In a cable clamp, two M5 set screws, 24 mm apart, must press evenly on one side of a rubber block, and this piece lies between them. It slides in an aluminium frame whose opening is 52 mm wide and 10 mm deep, closed above and below by flat plates; the block measures 54 mm when free, and when it is squeezed to its final 52 mm, 5 mm remain between rubber and frame. The clamps sit on a robot arm among coolant mist, and with six on each robot 1800 pieces are needed a year.

Set screws alone would dig into the rubber at two points, so a stiff bar spreads their push over the block's side. Mild steel stands up to the screw tips, and blackening gives it some protection from coolant mist.

The bar is 3 mm thick, not the 5 mm that are left when the block has its final size. A 5 mm bar would leave the screws no stroke: with the free block it needs 54 + 5 = 59 mm, and the opening has 52 + 5 = 57 mm, 2 mm too little. At 3 mm the bar just fits beside the free block, 54 + 3 = 57 mm, and the screws push it the last 2 mm. It is still stiff enough: under 500 N in all, about 1 MPa on the rubber, its ends bend back by less than 0.03 mm. At 50.8 mm long it has 0.6 mm of play at each end. At 9.6 mm high it is 0.4 mm lower than the frame, so the closed plates cannot pinch it and it still slides when the screws turn.

It is laser-cut from 3 mm plate, with 1 mm corners, and needs no further machining. Tumbling takes off the burr that could cut the rubber.

The part in build123d (millimetres):

```python
"""Clamp bar."""

from build123d import *

def flat_plate(size, radius, thick, *holes):
    """A rounded rectangle with groups of holes, each (diameter, spots)."""
    with BuildPart() as plate:
        with BuildSketch():
            RectangleRounded(*size, radius)
            for d, spots in holes:
                with Locations(*spots):
                    Circle(d / 2, mode=Mode.SUBTRACT)
        extrude(amount=thick)
    return plate.part


GROMMET_THICK = 10
BLOCK_SQUEEZED = 52
CLAMP_BAR = 3  # the frame leaves 5 beside the squeezed block; the other 2 are the screws' stroke
CLAMP_PLAY = 0.4

result = flat_plate((BLOCK_SQUEEZED - 3 * CLAMP_PLAY, GROMMET_THICK - CLAMP_PLAY), 1, CLAMP_BAR)
```
